On the left side of a tracked mower, an upright plate carries the outer bearing of the drive sprocket. We need the bracket that joins that plate to the track beam.

Datum: x = 0 at the plate's inner face, negative inboard; z = 0 on the beam's flat top; y runs rearward.

- Beam: three M10 bolts at x = -59, y = 145, 255 and 365.
- Plate: ten M10 screws, at y = 149, 214, 272, 352 and 410, in rows at z = 63 and 103.
- Sprocket: axis at y = 541, z = 42, tip radius 114 mm, between x = -84 and -64.
- A leg stands inboard of x = -104. The track passes overhead at about z = 145.

The bearing pushes the plate forward with 2.6 kN and down with 0.7 kN, at the sprocket's axis. Mud and stones. 300 a year.

Two bolt patterns at right angles call for an angle bracket. I laser cut it from 5 mm S355 and fold it once, with an 8 mm inside radius. The upright is 120 mm high and 308 mm long, from y = 122 to 430, so all ten screws have steel round them. The base is 77 mm wide, which leaves 27 mm to the leg.

The forward push lies nearly in the upright's own plane, where a plate is stiff. The downward push acts 286 mm behind the middle bolt: 0.7 x 286 = 200 N m. Spread over bolts 220 mm apart, that is 0.9 kN, little for M10.

A square rear corner on the base would come within about 3 mm of the sprocket's teeth. It is cut back on a slant to y = 383, which leaves room for mud and stones. The plate-side holes are plain 11 mm.

The model, in build123d:

```python
"""Left drive foot. An angle: its upright's outer face lies at x = 0 and its base on z = 0."""

import math
from build123d import *

CLEAR = {3: 3.4, 4: 4.5, 5: 5.5, 6: 6.6, 8: 9, 10: 11, 12: 13, 16: 17}  # clearance holes
PLATE_BEND = 8  # inside radius in 5 mm plate
TRACK_X = 525
BEAM_W = 160
BEAM_TOP = 176
OUTER_T = 6
OUTER_X = TRACK_X + BEAM_W / 2 - OUTER_T
OUTER_SCREWS = [(y, z) for y in (149, 214, 272, 352, 410) for z in (239, 279)]
FOOT_T, FOOT_W, FOOT_Y, FOOT_H = 5, 77, (122, 430), 120
FOOT_BOLT_X, FOOT_BOLT_Y = 540, (145, 255, 365)
UP = (0, 0, 1)


def sin(degrees):
    return math.sin(math.radians(degrees))


def tan(degrees):
    return math.tan(math.radians(degrees))


def facing_up(edges):
    face = Face(Wire(edges))
    return face if face.normal_at().Z > 0 else -face


def rounded(corners):
    """A flat face through corners (x, y) or (x, y, radius)."""
    points, turns, edges = [Vector(*c[:2]) for c in corners], [], []
    for k, (corner, p) in enumerate(zip(corners, points)):
        radius = corner[2] if len(corner) > 2 else 0
        a, b = (points[k - 1] - p).normalized(), (points[(k + 1) % len(points)] - p).normalized()
        half = a.get_angle(b) / 2
        turns.append((p + a * (radius / tan(half)), p + (a + b).normalized() * (radius / sin(half) - radius), p + b * (radius / tan(half))) if radius else (p,))
    for turn, following in zip(turns, turns[1:] + turns[:1]):
        if len(turn) == 3:
            edges.append(Edge.make_three_point_arc(*turn))
        if (following[0] - turn[-1]).length > 1e-6:
            edges.append(Edge.make_line(turn[-1], following[0]))
    return facing_up(edges)


def folded(line, thickness, radius=None):
    """The section of a bent sheet that lies to the left of a line; every bend has the same inside radius."""
    radius, points = radius or thickness, [Vector(*p) for p in line]
    ways = [(b - a).normalized() for a, b in zip(points, points[1:])]
    lefts = [Vector(-w.Y, w.X) for w in ways]
    near, far = [], []
    for k, p in enumerate(points):
        a, b = lefts[max(k - 1, 0)], lefts[min(k, len(ways) - 1)]
        q, turn = p + (a + b) * (thickness / (1 + a.dot(b))), a.cross(b).Z
        radii = (0, 0) if abs(turn) < 1e-9 else (radius + thickness, radius) if turn > 0 else (radius, radius + thickness)
        near.append((p.X, p.Y, radii[0]))
        far.append((q.X, q.Y, radii[1]))
    return rounded(near + far[::-1])


def holes(d, points):
    """Round holes in the sketch that is being drawn."""
    with Locations(*points):
        Circle(d / 2, mode=Mode.SUBTRACT)


def drill(d, points, along=UP, depth=None):
    """Holes in the piece that is being built: right through, or so far each way from their points."""
    with Locations(*(Plane(p, z_dir=along) for p in points)):
        Hole(d / 2, depth)


y0, y1 = FOOT_Y
with BuildPart() as foot:
    with BuildSketch(Plane.XZ.offset(-y1)):
        add(folded([(-FOOT_W, 0), (0, 0), (0, FOOT_H)], FOOT_T, PLATE_BEND))
    extrude(amount=y1 - y0)
    with BuildSketch():  # the base is cut back round the sprocket
        add(rounded([(1, y0), (1, y1), (-30, y1, 6), (-FOOT_W, y1 - 47, 6), (-FOOT_W, y0, 6)]))
        holes(CLEAR[10], [(FOOT_BOLT_X - OUTER_X, y) for y in FOOT_BOLT_Y])
    extrude(amount=FOOT_H, mode=Mode.INTERSECT)
    fillet(edges().filter_by(Axis.X).group_by(Axis.Z)[-1], 16)
    drill(CLEAR[10], [(0, y, z - BEAM_TOP) for y, z in OUTER_SCREWS], (1, 0, 0))

result = foot.part
```
